Purpose: clamp a steel gripping piece against a magnet's poles, and give a soft wear ring its seat. Measure down from the base plate's underside.

The base has M3 threads on a 32 mm square, 9.1 deep, and two 3 mm pins standing 4 mm down at x = ±17. The gripping piece carries both poles. It is 32 mm round and 24.2 across flats in x, 17.4 long, with a collar 34 × 2 at its back, which must lie flush with the base. The ring is 40 mm outside; its back rests at 7 mm. It has a socket of 35.2 mm, 4.4 deep, closed at the back by a bead that narrows to 34.2.

The sheet pulls the piece down with 269 N and pushes the ring up with 26 N. Neighbours sit at 40.5 mm pitch along x. Rings are changed by hand. 1,800 a year.

It surrounds both poles, so it must be non-magnetic. Milled 6061 from square bar, in two set-ups and anodised, suits the flange, boss and flatted window.

The flange is 40 mm square and 7 mm thick, which puts the ring's back where it belongs and leaves 0.5 mm to the next one. Its corners are relieved by 3.5 mm, so the M3 heads lie above the ring's seat. Each of the four screws carries (269 − 26) / 4 = 61 N.

The window clears the gripping piece by 0.15 mm a side for adhesive. A pocket 2.1 deep takes the 2 mm collar. Piece and carrier are bonded lying on one flat plate, so their backs come out flush.

For the ring, a boss 4 mm high has a 35.2 mm seat and a 34.2 mm neck behind it; the bead snaps into the neck. At the neck the wall is still 0.95 mm. Two 3.1 mm holes fit the pins and rule out a quarter-turn error.

The model, in FreeCAD:

```python
"""Ring carrier. Holds the contact face against the pole shoes and seats the ring. z = 0 is the flange's underside."""

import math
import FreeCAD as App
import Part
from FreeCAD import Vector

WIDTH, CORNER = 40, 4.3
FLANGE_H = 7
EDGE, SEAM = 0.2, 0.3  # chamfers round the flange's underside, and round its top at the seam with the base
DRILL_POINT, LEAD_IN = 140, 0.3
CARRIER_SQUARE = 32
M3_CLEAR = 3.4
KEY_X, KEY_HOLE_D, KEY_HOLE_H = 17, 3.1, 4.5  # two dowels key each ring element, so that it seats only with its poles on the shoes
GLUE = 0.1  # play of a bonded seat
FACE_D = 32
FACE_FLATS = 24.2
COLLAR_D, COLLAR_H = 34, 2
RELIEF, RELIEF_H, RELIEF_R = 7, 3.5, 3.1
SEAT_D, SEAT_H, NECK_D, NECK_H = 35.2, 4, 34.2, 1.5  # the ring snaps into the neck
CUP_PLAY, COLLAR_PLAY, WINDOW_R = 0.3, 0.6, 1.6
COLLAR_POCKET_H = COLLAR_H + GLUE  # cup and carrier are bonded lying on one flat plate, so their backs are flush


def square(side):
    return [(x * side / 2, y * side / 2) for x, y in ((1, 1), (-1, 1), (-1, -1), (1, -1))]


KEYS = [(KEY_X, 0), (-KEY_X, 0)]


def point_height(d):
    return d / 2 / math.tan(math.radians(DRILL_POINT / 2))


def drilled(d, depth, mouth):
    """A hole that ends in the drill's point, chamfered at its mouth."""
    r = d / 2
    outline = [(0, 0), (r + mouth, 0), (r, -mouth), (r, -depth), (0, -depth - point_height(d)), (0, 0)]
    section = Part.Face(Part.makePolygon([Vector(x, 0, z) for x, z in outline]))
    return section.revolve(Vector(0, 0, 0), Vector(0, 0, 1), 360)


def flatted(d, x_size, radius):
    """A circle with two flats."""
    r, x = d / 2, x_size / 2
    cx, cy = x - radius, math.sqrt((r - radius) ** 2 - (x - radius) ** 2)  # centre of a corner's fillet
    a = math.atan2(cy, cx)
    ax, ay = r * math.cos(a), r * math.sin(a)
    mx, my = cx + radius * math.cos(a / 2), cy + radius * math.sin(a / 2)
    edges = []
    for s in (1, -1):
        def p(px, py):
            return Vector(s * px, s * py, 0)

        edges += [
            Part.LineSegment(p(x, -cy), p(x, cy)).toShape(),
            Part.Arc(p(x, cy), p(mx, my), p(ax, ay)).toShape(),
            Part.Arc(p(ax, ay), p(0, r), p(-ax, ay)).toShape(),
            Part.Arc(p(-ax, ay), p(-mx, my), p(-x, cy)).toShape(),
        ]
    return Part.Face(Part.Wire(edges))


# flange
h, c = WIDTH / 2, WIDTH / 2 - CORNER
outline = [(h, -c), (h, c), (c, h), (-c, h), (-h, c), (-h, -c), (-c, -h), (c, -h), (h, -c)]
carrier = Part.Face(Part.makePolygon([Vector(x, y, 0) for x, y in outline])).extrude(Vector(0, 0, FLANGE_H))
carrier = carrier.makeChamfer(EDGE, [e for e in carrier.Edges if e.CenterOfMass.z < 0.01])
carrier = carrier.makeChamfer(SEAM, [e for e in carrier.Edges if e.CenterOfMass.z > FLANGE_H - 0.01])

# corner reliefs
reliefs = []
for x, y in square(WIDTH):
    relief = Part.makeBox(2 * RELIEF, 2 * RELIEF, RELIEF_H, Vector(x - RELIEF, y - RELIEF, 0))
    uprights = [e for e in relief.Edges if abs(e.CenterOfMass.z - RELIEF_H / 2) < 0.01]
    reliefs.append(relief.makeFillet(RELIEF_R, uprights))
carrier = carrier.cut(reliefs)

# neck and seat
neck = Part.makeCylinder(NECK_D / 2, NECK_H, Vector(0, 0, -NECK_H))
seat = Part.makeCylinder(SEAT_D / 2, SEAT_H - NECK_H, Vector(0, 0, -SEAT_H))
seat = seat.makeChamfer(LEAD_IN, [e for e in seat.Edges if e.CenterOfMass.z < -SEAT_H + 0.01])
carrier = carrier.multiFuse([neck, seat]).removeSplitter()

# window and collar pocket
window = flatted(FACE_D + CUP_PLAY, FACE_FLATS + CUP_PLAY, WINDOW_R)
window = window.extrude(Vector(0, 0, FLANGE_H + SEAT_H)).translated(Vector(0, 0, -SEAT_H))
carrier = carrier.cut(window)
pocket = flatted(COLLAR_D + COLLAR_PLAY, FACE_FLATS + COLLAR_PLAY, WINDOW_R)
pocket = pocket.extrude(Vector(0, 0, COLLAR_POCKET_H)).translated(Vector(0, 0, FLANGE_H - COLLAR_POCKET_H))
carrier = carrier.cut(pocket)
rim = [
    e for e in carrier.Edges
    if e.CenterOfMass.z > FLANGE_H - 0.01
    and math.hypot(e.CenterOfMass.x, e.CenterOfMass.y) < COLLAR_D / 2 + COLLAR_PLAY
]
carrier = carrier.makeChamfer(LEAD_IN, rim)

# screw and key holes
holes = [Part.makeCylinder(M3_CLEAR / 2, FLANGE_H, Vector(x, y, 0)) for x, y in square(CARRIER_SQUARE)]
holes += [drilled(KEY_HOLE_D, KEY_HOLE_H, LEAD_IN).translated(Vector(x, y, FLANGE_H)) for x, y in KEYS]
carrier = carrier.cut(holes)

result = carrier
Part.show(result)
```
